The last gear of a window cleaning robot's track drive turns at 46 rpm and passes up to 0.8 N m to a steel axle with a 3.8 mm square end, 5.8 mm long, whose corners are rounded because it is cut from a 4.96 mm round. It meshes at 18.8 mm centres with a moulded 12-tooth pinion of module 0.8, pressure angle 20° and profile shift +0.4, to give a ratio of 35 to 12; from the square's shoulder outward the pinion's teeth grow thicker by 0.5° a side. The gearbox is greased and damp may reach it, a stop on the housing keeps the gear from sliding off, and production needs 200,000 a year.

The ratio and the pinion fix 35 teeth of module 0.8, with a shift of -0.4 to keep the 18.8 mm centres. The material is settled by the small square. Its rounded corners leave flats 3.19 mm wide, and at 0.8 N m these see about 3 × 800 / (3.19² × 5.8) = 41 MPa, which could make a plastic hub creep and work loose. Zinc takes it easily, and die casting gives teeth and square in one shot.

The pitch radius is 14 mm, so the teeth carry 0.8 / 0.014 = 57 N.

The gear is as wide as the square is long, 5.8 mm. Its teeth have 0.5° of draft and get thinner outward, opposite to the pinion's, so the two bear over their full width. The square hole is 3.85 mm at the shoulder end, which lets the gear slide on. Its draft of 0.5° widens it to 3.95 mm at the outer end, so the load starts at the shoulder end, at more than those 41 MPa, and spreads as the zinc beds in.

A ring-shaped recess 1.7 mm deep on each side leaves a 2.4 mm web between hub and rim. It saves zinc and keeps the section even.

The part in build123d (millimetres):

```python
"""Output gear. z runs outward along the axle from the robot's middle; the square's shoulder lies at z = GEAR_X."""

import math
from build123d import *

DRAFT = 1
SIDES = (1, -1)  # the two flanks of a tooth
SQUARE = 3.8
SPUR_M = 0.8
GEAR_TEETH = 35
SPUR_SHIFT = 0.4
GEAR_X = 77.2
GEAR_W = 5.8


def level(z):
    return Plane.XY.offset(z)


def polar(r, degrees, centre=(0, 0)):
    return centre[0] + r * math.cos(math.radians(degrees)), centre[1] + r * math.sin(math.radians(degrees))


def drafted(amount, degrees=DRAFT, mode=Mode.ADD):
    """Extrudes the pending sketch up or down; its sides lean in by the draft."""
    solids = []
    for prism in extrude(amount=amount, dir=(0, 0, 1), mode=Mode.PRIVATE).solids():
        ends = prism.faces().filter_by(Plane.XY).sort_by(Axis.Z)
        root = Plane(ends[0 if amount > 0 else -1].center(), z_dir=(0, 0, math.copysign(1, amount)))
        solids.append(prism.draft([f for f in prism.faces() if f not in ends], root, degrees))
    return add(solids, mode=mode)


def gear_outline(module, teeth, shift, backlash, z):
    """Involute teeth of 20 degrees, the first on the x axis."""
    pressure, pitch_r = math.radians(20), module * teeth / 2
    base, root, tip = pitch_r * math.cos(pressure), pitch_r + module * (shift - 1.25), pitch_r + module * (shift + 0.95)

    def half_angle(r):
        roll = math.acos(min(base / r, 1))
        thick = module * (math.pi / 2 + 2 * shift * math.tan(pressure)) - backlash
        return math.degrees(thick / (2 * pitch_r) + math.tan(pressure) - pressure - math.tan(roll) + roll)

    flank = [max(base, root), (max(base, root) + tip) / 2, tip]
    with BuildSketch(level(z), mode=Mode.PRIVATE) as plan:
        with BuildLine():
            for k in range(teeth):
                at, step = 360 * k / teeth, 360 / teeth
                for s in SIDES:
                    ThreePointArc(*[polar(r, at + s * half_angle(r)) for r in flank])
                    if base > root:
                        Line(polar(root, at + s * half_angle(root)), polar(base, at + s * half_angle(base)))
                Line(polar(tip, at - half_angle(tip)), polar(tip, at + half_angle(tip)))
                Line(polar(root, at + half_angle(root)), polar(root, at + step - half_angle(root)))
        make_face()
    return plan.sketch


with BuildPart() as gear:
    add(gear_outline(SPUR_M, GEAR_TEETH, -SPUR_SHIFT, 0.03, GEAR_X).faces())
    drafted(GEAR_W, 0.5)  # opposite to the pinion's draft, so the teeth bear over their width
    for mouth, floor in ((GEAR_X, GEAR_X + 1.7), (GEAR_X + GEAR_W, GEAR_X + GEAR_W - 1.7)):
        with BuildSketch(level(mouth)):
            Circle(10.4)
            Circle(4.6, mode=Mode.SUBTRACT)
        drafted(floor - mouth, 3, Mode.SUBTRACT)
    with BuildSketch(level(GEAR_X)):
        Rectangle(SQUARE + 0.05, SQUARE + 0.05)
    drafted(GEAR_W, -0.5, Mode.SUBTRACT)

result = gear.part
```
